Two arches stand on our underwater vehicle and carry its floats and tether clamp. This is the top member of an arch; we need two a year.

Its upper face is flat and level. From the vehicle's centre line, float clips are bolted on at 62 mm to each side and the tether clamp at 17 mm to each side, all with M5. At 96 mm the upper face meets the outer face of a leg, which leans 22° out from the vertical on its way down. The legs are aluminium channel, 25 x 12 x 2 mm, open toward the inside of the arch.

The worst load comes when the vehicle is lifted by its tether: 227 N upward, shared by the two clamp bolts of the rear arch. Sea water must drain out. Both arches should be alike.

With legs of 25 x 12 x 2 channel, the beam is best cut from the same 6061 stock and welded to them. The open side faces down, so it holds no water and the nuts are easy to reach.

Each end is mitred at 34° from square, half of the 68° turn from beam to leg, so the two sections meet edge to edge. The back is 192 mm long and the flanges are shorter.

Take the beam as resting on its corners. Each clamp bolt then pulls with 113 N at 79 mm, or 9 N m. Through a 5.5 mm hole the section modulus is 133 mm³, so the stress is 67 MPa, against a yield of about 240. The clamp's holes lie well away from the welds, where the alloy keeps its temper.

Four drilled holes are the only other work.

The part in CadQuery (millimetres):

```python
"""Arch beam. It lies along z, with the vehicle's centre line at z = 0. Its upper face is y = 0, and +y points down."""

from math import radians, tan
import cadquery as cq

CLEAR = {2: 2.4, 3: 3.4, 4: 4.5, 5: 5.5, 6: 6.6}  # clearance holes
ARCH_HALF = 96
ARCH_LEAN = 22
CHANNEL_W, CHANNEL_H, CHANNEL_WALL = 25, 12, 2
ARCH_MITRE = (90 - ARCH_LEAN) / 2
FLOAT_Y = 62
GRIP_SCREW_Y = 17

BEAM_HOLES = (-FLOAT_Y, -GRIP_SCREW_Y, GRIP_SCREW_Y, FLOAT_Y)

# The ends are mitred, so that the flanges are shorter than the back.
flange_half = ARCH_HALF - CHANNEL_H * tan(radians(ARCH_MITRE))

channel_space = cq.Workplane("XY").box(
    CHANNEL_W - 2 * CHANNEL_WALL, CHANNEL_H, 2 * ARCH_HALF, centered=(True, False, True)
).translate((0, CHANNEL_WALL, 0))

result = (
    cq.Workplane("YZ")
    .polyline([(0, -ARCH_HALF), (0, ARCH_HALF), (CHANNEL_H, flange_half), (CHANNEL_H, -flange_half)])
    .close()
    .extrude(CHANNEL_W / 2, both=True)
    .cut(channel_space)
    .copyWorkplane(cq.Workplane("XZ"))
    .pushPoints([(0, z) for z in BEAM_HOLES])
    .hole(CLEAR[5], CHANNEL_WALL)
)
```
